Upper casing of a round indoor robot vacuum, 60,000 a year. Sizes in mm from the body's axis at floor level, y forward.
- Stands on six chassis columns, 52 high, at (±48, 117), (±134, -31.5), (±113, -77.8).
- Side wall flush with neighbours of radius 150.3, from z 16 up.
- Ahead of y -3 a bumper, inner lip radius 136.5, moves 4 back. It hangs from this part by two slotted tongues, z 62.2 to 64.1, at (±66, 104).
- Dust bin behind y -93: 218.6 wide, top at z 58.4.
- Carries a cover disc, 250 x 2, centred at y -14, top at z 72.
- Push button, 28.2 across, at y 59.
- Exhaust leaves at the left rear, z 26 to 50; the charging jack, 10 mm across, is at the right, y -50, z 34.
- Wheel arms push up with as much as 110 N at (±119.3, -3), z 51.5.
- The chassis's wheel wells end at z 51.2, and this part closes them up to the deck.
- A load on the cover disc passes to the chassis through the main board's four screws, at (-63, 27.2), (62, 40), (-47, 101) and (47, 103), heads up to z 59, and through a hole in that board to the battery pocket, at (10.2, 42.2), z 51.5.
- The button's board is screwed on at (±21, 59), z 63, and the bumper's leaf spring at (0, 120), z 61.
- Two fingers of the bumper, up to z 63.5, slide under this part's end walls. The bin's latch hooks behind its rear band, up to z 61.

The part is large, visible and full of bosses, so it is moulded in black ABS with a 2.2 mm wall and 1° of draft. The grille's 13 slots and the jack hole look sideways, so a slide forms each side wall.

The deck is 2 mm thick, with its top at z 70, and lies in a 250.6 mm recess that centres the cover disc, which stands 0.7 mm proud. A 33.6 mm collar round the 28.8 mm button hole keeps the disc from turning.

In front, the top ends at a radius of 131.5 mm. That leaves 5 mm to the bumper's lip, 1 mm more than its travel. The bin's opening is 0.3 mm wider on each side and 0.4 mm higher than the bin.

Six bosses, 6 mm across with 2.3 mm pilots, reach down to the columns, so all screws enter from below. Two more carry the bumper's tongues.

Crossed ribs stop the wheel arms. At their tips they are about 1 mm thick with an area of 15 mm², so 110 N gives 7 MPa.

CAD program (build123d, mm):

```python
"""Top shell."""

import math
from build123d import *

WALL = 2.0
RIB = 1.2
GATE_ROOM = 0.6  # depth left free over a gate's vestige
DRAFT, DEEP_DRAFT = 0.6, 1.0
PLAY = 0.3  # between mouldings that pass each other
FAR = 200  # clear of everything
BOSS = 6.0
PILOT = 2.3
SMALL_BOSS = 4.6
SMALL_PILOT = 1.7
BOARD_T = 1.6
BODY_R, SHELL_WALL = 150.3, 2.2
WALL_Z, SHOULDER_Z, TOP_Z = 16, 69.6, 71.3
CROWN_R = 139  # the top is flat inside this radius
SHELL_END_Y, NOSE_R, SKIRT_Z = -3, 131.5, 65
DECK_Z, LID_Z = 68, 70
LID_D = 250
LID_Y = -14
GRILLE_SLOTS, GRILLE_PITCH, GRILLE_SLOT, GRILLE_Z, GRILLE_AT = 13, 1.26, 1.7, (26, 50), 66.5  # pitch and place in degrees, from the rear
JACK_X, JACK_Y, JACK_Z = 132, -50, 34
SHELL_SCREWS = [(s * x, y) for s in (-1, 1) for x, y in ((48, 117), (134, -31.5), (113, -77.8))]
COLUMN_Z, DECK_PROP, END_WALL_Z = 52, (10.2, 42.2), 64  # the prop stands on the battery pocket, through the main board
BUTTON_Y = 59
RING_BORE = 28.8
RING_SPIGOT = 33.6
BUTTON_BOARD_Z = 63
BUTTON_SCREW_X = 21
TONGUE_X = 66
TONGUE_Y = 104
TONGUE_Z = 62.2
TONGUE_T = 1.9
LEAF_SCREW_Y = 120
LEAF_Z = 61
BIN_HALF = 109.3
BIN_TOP_Z = 58.4
BIN_FRONT_Y = -34.7
BIN_WING_Y = -93
BIN_PLAY = 0.4
RAIL_X = 60
WELL_JOINT_Z = 51.2
HOOD_Y = 30.2
POCKET_Z = 51.5
MAIN_Z, MAIN_SCREWS = 55, [(-63, 27.2), (62, 40), (-47, 101), (47, 103)]
WHEEL_X = 106
WHEEL_D = 65
WHEEL_W = 15
CASE_X = 115
WELL_X, WELL_Y = WHEEL_X - WHEEL_W / 2 - 3, WHEEL_D / 2 + 2.7  # inside of a wheel well; the spring leans the wheel toward its inner wall
SPRING_X = 126.5
ARM_TOP_Z = 51.5
ARM_STOP_AT = (119.3, -3)


def cos(a):
    return math.cos(math.radians(a))


def lean(height, draft=DRAFT):
    return height * math.tan(math.radians(draft))


def both(places):
    return [(s * x, y) for s in (-1, 1) for x, y in places]


def disc(d, places=((0, 0),)):
    with BuildSketch() as s:
        with Locations(*places):
            Circle(d / 2)
    return s.sketch


def rect(x0, x1, y0, y1, r=0):
    with BuildSketch() as s:
        with Locations(((x0 + x1) / 2, (y0 + y1) / 2)):
            Rectangle(abs(x1 - x0), abs(y1 - y0))
        if r:
            fillet(s.vertices(), r)
    return s.sketch


def cross(places, half_x, half_y, thick=1.4):
    """Two ribs that cross at each place."""
    return Sketch() + [Pos(*at) * (rect(-half_x, half_x, -thick / 2, thick / 2) + rect(-thick / 2, thick / 2, -half_y, half_y)) for at in places]


def outline(*corners):
    """A polygon; a corner (x, y, r) is rounded."""
    points = [c[:2] for c in corners]
    if sum(a[0] * b[1] - a[1] * b[0] for a, b in zip(points, points[1:] + points[:1])) < 0:
        points.reverse()
    with BuildSketch() as s:
        Polygon(*points, align=None)
        for x, y, r in (c for c in corners if len(c) == 3):
            fillet(s.vertices().sort_by_distance((x, y, 0))[0], r)
    return s.sketch


def paired(sketch):
    """A sketch and its image on the robot's other side."""
    with BuildSketch() as s:
        add(sketch)
        mirror(about=Plane.YZ)
    return s.sketch


def prism(sketch, z0, z1, angle=DRAFT, on=Plane.XY):
    """The sketch at z0, extruded to z1 and narrowing by the draft angle."""
    way = 1 if z1 > z0 else -1
    solids = []
    for face in sketch.faces():
        with BuildPart() as p:
            extrude(on.offset(z0) * face, abs(z1 - z0), dir=on.z_dir * way)
            if angle:
                sides = [f for f in p.faces() if abs(f.normal_at().dot(on.z_dir)) < 0.5]
                draft(sides, Plane(on.offset(z0).origin, z_dir=on.z_dir * way), angle)
        solids += p.solids()
    return solids


def pad(sketch, z0, z1, angle=DRAFT, on=Plane.XY):
    add(prism(sketch, z0, z1, angle, on))


def pocket(sketch, z0, z1, angle=DRAFT, on=Plane.XY):
    add(prism(sketch, z0, z1, angle, on), mode=Mode.SUBTRACT)


def turned(*corners, at=(0, 0)):
    """A profile of (radius, z) revolved about an upright axis."""
    with BuildPart() as p:
        revolve(Plane.XZ * outline(*corners), Axis.Z)
    return Pos(*at) * Rot(Z=90) * p.part


def pilots(d, mouth, end, places=((0, 0),), on=Plane.XY):
    """Cored holes for tapping screws, d across halfway along the thread."""
    pocket(disc(d + 2 * lean(1.5 * d), places), mouth, end, DRAFT, on)


def bosses(places, root, tip, depth, d=BOSS, pilot=PILOT, on=Plane.XY):
    """Screw bosses, d across at the tip."""
    pad(disc(d, places), tip, root, -DRAFT, on)
    pilots(pilot, tip, tip + math.copysign(depth, root - tip), places, on)


SIDE = Plane.YZ


def wall_r(z, inside=0.0):
    return BODY_R - inside - lean(z - WALL_Z, DEEP_DRAFT)


def dome(inside=0.0, foot=WALL_Z):
    """The body's outer shape, or the room that lies so far inside it."""
    return turned((0, foot), (wall_r(foot, inside), foot), (wall_r(SHOULDER_Z - inside, inside), SHOULDER_Z - inside, 0.6 if inside else 1.4),
                  (CROWN_R, TOP_Z - inside, 30), (0, TOP_Z - inside))


def shell_plan(inside=0.0):
    return rect(-FAR, FAR, -FAR, SHELL_END_Y - inside) + disc(2 * (NOSE_R - inside))


def shell_openings():
    """What is left open under the top shell: the bumper's half, and the bin's bay."""
    return (prism(rect(-FAR, FAR, SHELL_END_Y, FAR), SKIRT_Z, 0, -DRAFT)
            + prism(rect(-BIN_HALF - PLAY, BIN_HALF + PLAY, -FAR, BIN_WING_Y), BIN_TOP_Z + BIN_PLAY, 0, -DRAFT))


def grille_slots():
    places = [-BODY_R * cos(GRILLE_AT + GRILLE_PITCH * (k - (GRILLE_SLOTS - 1) / 2)) for k in range(GRILLE_SLOTS)]
    return [s for y in places for s in prism(rect(y - GRILLE_SLOT / 2, y + GRILLE_SLOT / 2, *GRILLE_Z), -BODY_R, 4 - math.sqrt(BODY_R ** 2 - y * y), 0, SIDE)]


def jack_opening():
    return prism(disc(11, [(JACK_Y, JACK_Z)]), BODY_R, JACK_X, 0, SIDE)


with BuildPart() as room:
    add(dome(SHELL_WALL, 0))
    pocket(rect(-FAR, FAR, -FAR / 2, FAR / 2 + 60) - shell_plan(WALL), TOP_Z, END_WALL_Z)
    pocket(disc(LID_D + 2 * WALL + 1, [(0, LID_Y)]), DECK_Z, TOP_Z, 0)
with BuildPart() as p:
    add(dome())
    pocket(rect(-FAR, FAR, -FAR / 2, FAR / 2 + 60) - shell_plan(), SKIRT_Z, TOP_Z + 1, -DRAFT)
    add(shell_openings(), mode=Mode.SUBTRACT)
    add(room.part, mode=Mode.SUBTRACT)
    add(turned((0, LID_Z), (LID_D / 2 + 0.3, LID_Z), (LID_D / 2 + 0.4, TOP_Z - 0.4), (LID_D / 2 + 1.2, TOP_Z + 0.2), (0, TOP_Z + 0.2), at=(0, LID_Y)), mode=Mode.SUBTRACT)
    add(grille_slots() + jack_opening(), mode=Mode.SUBTRACT)
    pad(disc(RING_SPIGOT, [(0, BUTTON_Y)]), LID_Z, TOP_Z)  # collar that clocks the lid
    pocket(disc(RING_BORE, [(0, BUTTON_Y)]), DECK_Z, TOP_Z)
    pocket(disc(7, [(0, LID_Y)]), LID_Z, LID_Z - GATE_ROOM)  # clears the lid's gate
    # Bosses and ribs under the deck
    bosses(SHELL_SCREWS, DECK_Z + 1.5, COLUMN_Z, DECK_Z - COLUMN_Z)
    tongues = both([(TONGUE_X, TONGUE_Y)])
    pad(disc(9, tongues), TONGUE_Z + TONGUE_T + 0.2, DECK_Z + 1.5, -DRAFT)
    bosses(tongues, DECK_Z, TONGUE_Z - 0.2, 6.6)
    bosses([(0, LEAF_SCREW_Y)], DECK_Z + 1.5, LEAF_Z, 7.4)
    bosses(both([(BUTTON_SCREW_X, BUTTON_Y)]), DECK_Z, BUTTON_BOARD_Z, 5.7, SMALL_BOSS, SMALL_PILOT)
    pad(paired(rect(RAIL_X - RIB / 2, RAIL_X + RIB / 2, -128, BIN_FRONT_Y - 4)), DECK_Z + 1.5, BIN_TOP_Z + BIN_PLAY)
    # Crossed ribs: the upper stops of the wheel arms, and props that pass a load on the lid to the chassis
    pad(cross(both([ARM_STOP_AT]), 3.4, 5), DECK_Z + 1.5, ARM_TOP_Z)
    pad(cross(MAIN_SCREWS, 2.4, 2.4), DECK_Z + 1.5, MAIN_Z + BOARD_T + 2.7)
    pad(cross([DECK_PROP], 1.8, 1.8), DECK_Z + 1.5, POCKET_Z + 0.2)
    # Hoods that close the wheel wells up to the deck
    hood = rect(WELL_X - 1.75, CASE_X - 0.8, -WELL_Y - 1.75, HOOD_Y + 1.5) + rect(WELL_X, SPRING_X - 4.5, -WELL_Y - 1.75, -WELL_Y - 0.25)
    pad(paired(hood - rect(WELL_X - 0.25, FAR, -WELL_Y - 0.25, HOOD_Y)), DECK_Z + 1.5, WELL_JOINT_Z + PLAY)

result = p.part
```
